- Stows a keyboard, 380 x 135 x 20 mm, under the front table of a machine. It must come fully into the open.
- Runs on two bought ball slides, 300 long, with 250 travel. Their inner faces stand 500 apart, and each slide is 10 thick.
- Datum: underside of the drawer, front face y = 0. Each slide has M4 threads at y 90 and 250, 43 up.
- The front closes flush in an opening 523 wide and 65 high that begins 1.5 below the datum.
- Table ribs pass 68 above the datum. A frame member stands at y 350.
- The handle is a bought recessed pull that snaps into a 100 x 32 hole in 1.5 mm sheet.
- Hands rest on it while typing: about 50 N. It gets wiped with solvent.

One sheet of brushed 304, 1.5 mm thick, can make the whole drawer: floor, two sides, a low back and the front, all folded up from one blank. There is no welding, and so no seam to dress on a visible piece.

The sides are 500 mm apart outside, to fit between the slides, and 56 mm high, which takes the screws at 43 and leaves 12 mm under the ribs. The front is wider than the body: 520 x 62 mm. It covers the ends of both slides and leaves about 1.5 mm of gap in the opening.

At 330 mm the body is a little longer than the slides and ends 20 mm short of the frame. The back is only 15 mm high, enough to stop the keyboard and stiffen the floor. With 250 mm of travel, a keyboard placed near the front comes fully clear.

The pull's hole is cut in the middle of the front. Its edges stay square, as the pull fills it and catches behind them; the screw holes are covered too. All other cut edges are polished to a 0.3 mm break on both faces of the sheet. A break on the front's outer face alone would leave the inner edge of its top, where the wrists lie, and the top edges of the sides and back sharp enough to cut a hand that types or wipes. The polishing is done on the flat blank, because the 1.5 mm gaps between the front and the sides are too narrow for it after folding. The ends of the bends get the same break, though the program draws the lowest 6 mm there square.

CAD program (CadQuery, mm):

```python
"""Drawer."""

import cadquery as cq

SIDES = (-1, 1)
CLEAR = {3: 3.4, 4: 4.5, 5: 5.5, 6: 6.6, 8: 9, 10: 11}
SHEET = 1.5
THICK = 2
BEND = 2 * SHEET
EDGE_BREAK = 0.3  # polished on both faces, on all cut edges that a hand meets
TUBE = 50
FRAME_TOP = 720
TOP_RAIL_Z = FRAME_TOP - TUBE / 2
LIP = 15
PULL_HOLE = (100, 32)
TABLE_DEPTH = 350
DRAWER_W, DRAWER_H, DRAWER_Z = 520, 62, 652
DRAWER_L = 330
DRAWER_SIDE = 56
RUNNER_T = 10
DRAWER_HOLES = (-260, -100)


def both(size, at=0):
    return at - size / 2, at + size / 2


def mean(pair):
    return sum(pair) / 2


def span(pair):
    return pair[1] - pair[0]


def channel(plane, width, length):
    """The floor with a square bend and a short leg on two opposite sides; width is over the legs."""
    side = width / 2
    return (
        cq.Workplane(plane, origin=(0, DRAWER_L / 2, 0))
        .lineTo(side - BEND, 0)
        .tangentArcPoint((side, BEND), relative=False)
        .lineTo(side, 2 * BEND)
        .lineTo(side - SHEET, 2 * BEND)
        .lineTo(side - SHEET, BEND)
        .tangentArcPoint((side - BEND, SHEET), relative=False)
        .lineTo(0, SHEET)
        .mirrorY()
        .extrude(length / 2, both=True)
    )


def wall(x, y, z, polished):
    """An upright piece of the sheet, between limits; polishing breaks all its edges."""
    piece = cq.Workplane("XY").box(span(x), span(y), span(z))
    if polished:
        piece = piece.edges().chamfer(EDGE_BREAK)
    return piece.translate((mean(x), mean(y), mean(z)))


def make_drawer(polished=True):
    half = DRAWER_W / 2 - RUNNER_T
    # Each bend runs a little way up into its wall; the break on the bends' ends is not drawn
    drawer = channel("XZ", 2 * half, DRAWER_L - 2 * BEND).union(
        channel("YZ", DRAWER_L, 2 * (half - BEND))
    )
    for s in SIDES:
        drawer = drawer.union(
            wall(both(SHEET, s * (half - SHEET / 2)), (BEND, DRAWER_L - BEND), (BEND, DRAWER_SIDE), polished)
        )
    drawer = drawer.union(
        wall(both(2 * (half - BEND)), (DRAWER_L - SHEET, DRAWER_L), (BEND, LIP), polished)
    )
    drawer = drawer.union(wall(both(DRAWER_W), (0, SHEET), (BEND, DRAWER_H), polished))

    # The holes are cut last and stay square, as the pull, the screws and the slides cover them
    pull = (
        cq.Workplane("XY")
        .box(PULL_HOLE[0], 2 * SHEET, PULL_HOLE[1])
        .edges("|Y")
        .fillet(THICK)
        .translate((0, 0, DRAWER_H / 2))
    )
    screws = (
        cq.Workplane("YZ", origin=(-half, 0, 0))
        .pushPoints([(y + TABLE_DEPTH, TOP_RAIL_Z - DRAWER_Z) for y in DRAWER_HOLES])
        .circle(CLEAR[4] / 2)
        .extrude(2 * half)
    )
    return drawer.cut(pull).cut(screws)


result = make_drawer()
```
